This shaft carries the front of a welding torch. A collision must be able to tip, turn or push it back, and a spring then returns it to exactly the same place. Datum: the face of a hardened seat ring, x forward, z up; angles count from y towards z. Sizes in mm.

- Three hardened pins, 3 across, point inwards at 105, 225 and 345 degrees; centre lines at x -3, tips at radius 12.5. They alone locate the shaft at rest.
- Housing bore 32 behind the datum; ahead of it the ring's bore is 22, then a 21 hole to x 8.
- A cup of radius 10, centred on the axis at x -3, pushes forward with 410 N, up to 680 N.
- Tilt 10 degrees, roll 5 degrees each way.
- In front, an insulating cup of 14 bore, 17.3 deep, starts at x 21. A 4.9 slug presses in from the +y side at x 31.5.
- A liner of 4 passes through with gas round it. Its plastic seat, 8 across and 10 long, pushes in from the rear.
- 45 N sideways, 248 ahead.
- 400 a year.

Repeatable return needs hard contacts in a place that the spring always finds. The shaft is turned from 42CrMo4 and hardened, and its vees are milled and ground.

The flange is 30.6 mm across and 5.9 mm thick. Three 60 degree vees in its front lie on the pins and fix position and roll without play. Its face then stands 0.2 mm behind the ring, so ring and pins never compete. In a knock the rim tips on the ring, or the vees climb the pins.

Behind the flange a dome of 10 mm radius, centred level with the pins, lets the pushing cup stay straight while the shaft tilts.

The stem is 16 mm, with room to tilt in the 21 mm hole. Bending peaks where the thinner plug begins, at 45 x 227 / 255 = 40 MPa, very little. From x 21 a 14.04 mm plug presses into the insulator, and a flat takes the slug, which stops it from turning.

The 7 mm duct leaves gas room round the liner. It widens to 8 mm behind x 10, and this step stops the liner's seat.

The part in build123d (millimetres):

```python
"""Sensor shaft."""

import math
from build123d import *

LEAD = 0.5
PRESS = 0.02
GAS_DUCT = 7
SEAT_X = 100
FLANGE_D, FLANGE_T, DOME_X, DOME_R, STEM_D, STEM_FILLET, PLUG_D, PLUG_END = 30.6, 5.9, 97, 10, 16, 1, 14, 138
SEAT_GAP = 0.2
PIN_D = 3
PIN_ANGLES = (105, 225, 345)
VEE_ANGLE, VEE_ROOT_R, VEE_FLOOR_R = 60, 1.3, 11.5
LINER_SEAT_D = 8
LINER_SEAT_L = 10
NECK_HOLDER_X = 123
PLUG_SCREW_X = 131.5
PLUG_FLAT = 6.2
ISOLATOR_FLANGE_T = 2
ISOLATOR_X = NECK_HOLDER_X - ISOLATOR_FLANGE_T


def half_section(axis, *corners):
    """The sketch of a turned piece from corners (station, diameter) or (station, diameter, chamfer)."""
    spots, points = [Vector(c[0], c[1] / 2) for c in corners], []
    for k, corner in enumerate(corners):
        beside = (spots[k - 1], spots[(k + 1) % len(spots)])
        points += [spots[k] + (other - spots[k]).normalized() * corner[2] for other in beside] if len(corner) > 2 else [spots[k]]
    return {"X": Plane.XY, "Y": Plane.YZ, "Z": Plane.ZX}[axis] * Face(Wire.make_polygon(points))


def outline(axis, at, *corners):
    """A sketch square to an axis from corners in the other two coordinates, each with its radius if it has one."""
    k = "XYZ".index(axis)
    spots = [Vector(*c[:k], at, *c[k:2]) for c in corners]
    face = Face(Wire.make_polygon(spots))
    for spot, corner in zip(spots, corners):
        if len(corner) > 2:
            face = face.fillet_2d(corner[2], [face.vertices().sort_by_distance(spot)[0]])
    return face


def rectangle(axis, at, first, second, radius=None):
    """A rectangular sketch square to an axis, from the limits of the other two coordinates."""
    return outline(axis, at, *[(first[a], second[b], radius) if radius else (first[a], second[b]) for a, b in ((0, 0), (1, 0), (1, 1), (0, 1))])


Y = Vector(0, 1, 0)
OUT = 60  # a cut this long leaves any piece
PIN_WAYS = [Y.rotate(Axis.X, angle) for angle in PIN_ANGLES]
PLUG_FLAT_X = (PLUG_SCREW_X - 3.5, PLUG_SCREW_X + 3.5)
FLANGE_REAR, VEE_APEX = -SEAT_GAP - FLANGE_T, DOME_X - SEAT_X - PIN_D / 2 / math.sin(math.radians(VEE_ANGLE / 2))

# the origin is in the plane of the seat ring
shoulder, end, d, mouth = ISOLATOR_X - SEAT_X, PLUG_END - SEAT_X, PLUG_D + 2 * PRESS, -VEE_APEX * math.tan(math.radians(VEE_ANGLE / 2))
with BuildPart() as part:
    with Locations((DOME_X - SEAT_X, 0, 0)):
        Sphere(DOME_R, rotation=(0, 90, 0))
    split(bisect_by=Plane.YZ.offset(FLANGE_REAR), keep=Keep.BOTTOM)
    revolve(half_section("X", (FLANGE_REAR, 0), (FLANGE_REAR, FLANGE_D, LEAD), (-SEAT_GAP, FLANGE_D), (-SEAT_GAP, STEM_D), (shoulder, STEM_D), (shoulder, d), (end, d, LEAD), (end, 0)), Axis.X)
    fillet(part.edges().filter_by(GeomType.CIRCLE).filter_by_position(Axis.X, -2 * SEAT_GAP, 0).sort_by(SortBy.RADIUS)[0], STEM_FILLET)
    with BuildSketch(Plane.YZ):
        Circle(GAS_DUCT / 2)
    extrude(amount=OUT, both=True, mode=Mode.SUBTRACT)
    with BuildSketch(Plane.YZ.offset(LINER_SEAT_L)):
        Circle(LINER_SEAT_D / 2)
    extrude(amount=-OUT, mode=Mode.SUBTRACT)
    vee = outline("Y", VEE_FLOOR_R, (0, -mouth), (VEE_APEX, 0, VEE_ROOT_R), (0, mouth))
    for angle, way in zip(PIN_ANGLES, PIN_WAYS):
        extrude(vee.rotate(Axis.X, angle), OUT, way, mode=Mode.SUBTRACT)
    extrude(rectangle("Y", PLUG_FLAT, [x - SEAT_X for x in PLUG_FLAT_X], (-OUT, OUT)), OUT, Y, mode=Mode.SUBTRACT)

result = part.part
```
